The spring-loaded adjuster that keeps a rubber track tight pushes on the middle of this part, which passes the force to the two arms that hold the idler. The adjuster's rod has a flat end 44 mm across with an M16 thread in its centre. It pushes with 26 kN before its spring starts to give.

Measured from the rod's axis, the arms' middles are 68 mm to either side. Each arm is 20 mm thick and 70 mm high, with two M10 threads in its rear end, 20 mm above and below the axis. Everything slides together in a channel 160 mm wide and 72.5 mm high, in mud and grit. We build 120 of these a year.

This is a short beam: 26 kN in the middle, half of it at each arm. With the push spread over the rod's 44 mm end, the bending moment at the centre is about 13 kN × 59 mm = 0.76 kNm. A plate 70 mm high and 20 mm thick, less the 17.5 mm hole for the rod's bolt, has a section modulus of 3,500 mm³ there. That gives about 220 MPa, which suits S355. At 15 mm thick it would be near 390 MPa and would yield.

The plate is 156 mm wide, flush with the arms' outer faces and 2 mm clear of the channel on each side. Its 70 mm height matches the arms, so all three slide as one.

Four 11 mm holes take the arms' M10 screws, and the clearance lets the arms line up on the idler's axle before they are tightened. All of this is one flat outline with round holes, so the laser finishes it and it only needs paint.

The model, in CadQuery:

```python
"""Yoke bridge."""

import cadquery as cq

CLEAR = {3: 3.4, 4: 4.5, 5: 5.5, 6: 6.6, 8: 9, 10: 11, 12: 13.5, 16: 17.5, 20: 22}
FRAME_GAP = 160
YOKE_T = 20
YOKE_H = 70
YOKE_ROOM = 2
YOKE_SCREW_Z = 20

YOKE_IN = FRAME_GAP / 2 - YOKE_ROOM - YOKE_T

result = (
    cq.Workplane("XY")
    .rect(2 * (YOKE_IN + YOKE_T), YOKE_H)
    .circle(CLEAR[16] / 2)
    .rarray(2 * YOKE_IN + YOKE_T, 2 * YOKE_SCREW_Z, 2, 2)
    .circle(CLEAR[10] / 2)
    .extrude(YOKE_T)
)
```
